- Holds the stepper that drives a plate carrier's toothed belt, and lets the belt be tightened by about 1 mm either way.
- Datum: the stage's top, under the motor shaft, in the plane of the motor's face. x points along the shaft to the pulley, y along the belt away from the carrier.
- Motor: NEMA 17, 42 mm square, 23 mm deep towards -x. Shaft 32.05 mm up, 22 mm spigot, four M3 threads on 31 x 31.
- Stage threads: M3 at x = -29, y = ±12.
- A guide rail, 12 wide and 8 high, centred on x = -12, ends at y = -19.5.
- The carrier may run against the bracket at y = -21, 13 to 23 mm up, pushed with no more than the belt's pull.
- Belt pull: allow 20 N on the shaft at x = 16.
- Warm, dry air; 1,200 a year.

The motor needs an upright face over a flat stage: an L of 3 mm aluminium sheet with one bend does both.

The upright is as wide as the motor, 42 mm, and its top is level with the motor's. A 22.5 mm hole clears the spigot. The belt pulls in the upright's own plane, so bending is slight. The foot carries more: the pull, 32 mm up, twists it by 20 x 32 = 640 N·mm, or 3 x 640 / (38 x 3²) = 5.6 MPa at its notch.

The foot runs back under the motor to x = -35. Its screws are then 6 mm behind the motor's back, where a key reaches them with the belt on. Their holes are slots of 6 x 3.4 mm along the belt, which give 1.5 mm either way.

The foot's front edge would meet the rail's end, so a notch 4 mm deep clears it. The edge of the upright above it takes the carrier at the end of travel.

For the rail alone, 14 mm of width would do, but such a notch stops 1 mm short of the bend. That is too little sheet for the press brake's die to hold, so this corner would bend short and could stand below the foot. The notch therefore runs on through the bend to 8 mm up the upright, still 4 mm deep; the carrier's edge, from 13 mm up, stays whole.

CAD program (build123d, mm):

```python
"""Motor bracket."""

from functools import cache
from math import radians, tan
from build123d import *

UP = (0, 0, 1)
LEFT = (-1, 0, 0)
CUT = Mode.SUBTRACT
CLEAR = {3: 3.4, 4: 4.5, 6: 6.6}
FLOOR = 44
TRAY_R = 4
GUIDES = {12: (8, 13, 27, 45.4, 20, 20, 25), 9: (6.5, 10, 20, 28.9, 10, 15, 20)}  # MGN12H, MGN9C: rail, height, width, length, hole pitches
STAGE_Z, STAGE_T = FLOOR + GUIDES[12][1], 6
CARRIER_Z = STAGE_Z + STAGE_T + GUIDES[12][1]
RAIL_X = 88
PULLEY_R = 5.35
BELT_T = 1.4
BELT_RUN = PULLEY_R + BELT_T / 2
Y_MOTOR_X = 100
BRACKET_T = 3
CLAMP_T = 3
MOTOR_FOOT = [(-29, -12), (-29, 12)]
NEMA = [(x, y) for x in (-15.5, 15.5) for y in (-15.5, 15.5)]
NEMA_W = 42
CARRIER_T = 10
Y_AXLE_Z = CARRIER_Z + CARRIER_T + CLAMP_T + BELT_RUN - STAGE_Z - STAGE_T


def slope(degrees):
    return tan(radians(degrees))


def at(point, way=UP):
    return Location(Plane(point, z_dir=way))


def beside(x, points, origin=(0, 0)):
    """A pattern (y, z) on a face that looks along x."""
    return [(x, origin[0] + y, origin[1] + z) for y, z in points]


def pad(x, y, z, r=0, mode=Mode.ADD, taper=0):
    """A rectangle between bounds with corners of radius r, extruded from z[0] to z[1]."""
    with BuildSketch(Plane.XY.offset(z[0])) as outline:
        with Locations((sum(x) / 2, sum(y) / 2)):
            RectangleRounded(x[1] - x[0], y[1] - y[0], r) if r else Rectangle(x[1] - x[0], y[1] - y[0])
    extrude(outline.sketch, z[1] - z[0], taper=taper, mode=mode)


def span(width, middle=0):
    return middle - width / 2, middle + width / 2


def boss(points, way, d, height, taper=0, mode=Mode.ADD):
    with Locations(*[at(p, way) for p in points]):
        stand = (Align.CENTER, Align.CENTER, Align.MIN)
        Cone(d / 2, d / 2 - height * slope(taper), height, align=stand, mode=mode) if taper else Cylinder(d / 2, height, align=stand, mode=mode)


def drill(points, way, d, depth, taper=0):
    """Holes into a face that looks toward way."""
    boss(points, -Vector(way), d, depth, taper, CUT)


def folded(t, r, *points):
    """Section of a sheet of thickness t and inner radius r, whose middle follows the points."""
    with BuildSketch() as section:
        with BuildLine():
            FilletPolyline(*points, radius=r + t / 2)
        trace(line_width=t)
    return section.sketch


@cache
def make_motor_bracket():
    with BuildPart() as bracket:
        with BuildSketch(Plane.XZ):
            add(folded(BRACKET_T, TRAY_R, (MOTOR_FOOT[0][0] - 6, BRACKET_T / 2), (BRACKET_T / 2, BRACKET_T / 2), (BRACKET_T / 2, Y_AXLE_Z + NEMA_W / 2)))
        extrude(amount=NEMA_W / 2, both=True)
        drill([(0, 0, Y_AXLE_Z)], LEFT, 22.5, BRACKET_T)
        drill(beside(0, NEMA, (0, Y_AXLE_Z)), LEFT, CLEAR[3], BRACKET_T)
        # Room for the rail's end; it runs on through the bend, since the sheet left beside it would be too narrow to form
        pad((span(14, RAIL_X - Y_MOTOR_X)[0], 2 * BRACKET_T), (-NEMA_W, 4 - NEMA_W / 2), (0, BRACKET_T + TRAY_R + 1), 1, CUT)
        with BuildSketch():  # slots, by which the motor tightens its belt
            with Locations(*MOTOR_FOOT):
                SlotOverall(6, CLEAR[3], rotation=90)
        extrude(amount=BRACKET_T, mode=CUT)
    return bracket.part


result = make_motor_bracket()
```
